Two 2 mm side plates of a robot wheel have to be held apart and centred; this is the piece between them. From the wheel's mid-plane, the plates' inner faces lie at +24 and -24 mm. Each has a 28.2 mm centre hole. Six M5 bolts on a 47.5 mm circle run through plates, spacer and the hub's flange, which is 60 mm across and lies flat on one plate.

The hub's nose, 21.9 mm in diameter, enters from that side and ends 12 mm past the plate's inner face. Beyond it sits a 20 mm retainer with an M4 screw, which must be reached from the other side. Rollers and their holders turn with the wheel outside a radius of 50 mm.

The wheel transmits 4.3 N m and carries 100 N. It runs in dry halls between 10 and 35 °C. Forty a year.

The bolts clamp the stack, so the spacer mostly works in compression. At their circle 4.3 N m is only 181 N, or 30 N a bolt. Plastic is enough, and acetal turns cleanly and is light, so I turn the spacer from acetal rod and drill the bolt holes in a jig from both ends.

The body is 60 mm across, like the hub's flange, so the plate between the two is backed over the same area on both faces. It is 48 mm long, which sets the distance between them.

A 28 mm nose at each end centres a plate with 0.2 mm of play. The noses are 1.8 mm high, less than the plate's 2 mm. A nose longer than the plate is thick would touch the hub's flange and take the clamping force off the plate.

The 22 mm bore fits the hub's nose and runs right through, so a key reaches the hub screw from outside.

The model, in OpenSCAD:

```openscad
// Wheel spacer.

$fn = 96;

WHEEL_W = 52;
THIN = 2;
PLATE_IN = WHEEL_W / 2 - THIN;
WHEEL_BOLTS = 6;
WHEEL_BOLT_PCD = 47.5;
WHEEL_BOLT_PHASE = 30;
SPACER_D = 60;
SPACER_BORE = 22;
SPACER_NOSE_D = 28;
SPACER_NOSE_L = 1.8;
CLEAR_M5 = 5.5;  // ISO 273 clearance hole
CHAMFER = 0.5;
eps = 0.01;

module body() {
    end = PLATE_IN + SPACER_NOSE_L;
    // upper half of the section, from the bore to the rim
    upper = [
        [SPACER_BORE / 2, end - CHAMFER],
        [SPACER_BORE / 2 + CHAMFER, end],
        [SPACER_NOSE_D / 2 - CHAMFER, end],
        [SPACER_NOSE_D / 2, end - CHAMFER],
        [SPACER_NOSE_D / 2, PLATE_IN],
        [SPACER_D / 2 - CHAMFER, PLATE_IN],
        [SPACER_D / 2, PLATE_IN - CHAMFER]
    ];
    lower = [for (i = [len(upper) - 1 : -1 : 0]) [upper[i][0], -upper[i][1]]];

    rotate_extrude()
        polygon(concat(upper, lower));
}

module bolt_holes() {
    for (i = [0 : WHEEL_BOLTS - 1])
        rotate([0, 0, WHEEL_BOLT_PHASE + i * 360 / WHEEL_BOLTS])
            translate([WHEEL_BOLT_PCD / 2, 0, 0])
                cylinder(d = CLEAR_M5, h = 2 * (PLATE_IN + eps), center = true);
}

difference() {
    body();
    bolt_holes();
}
```
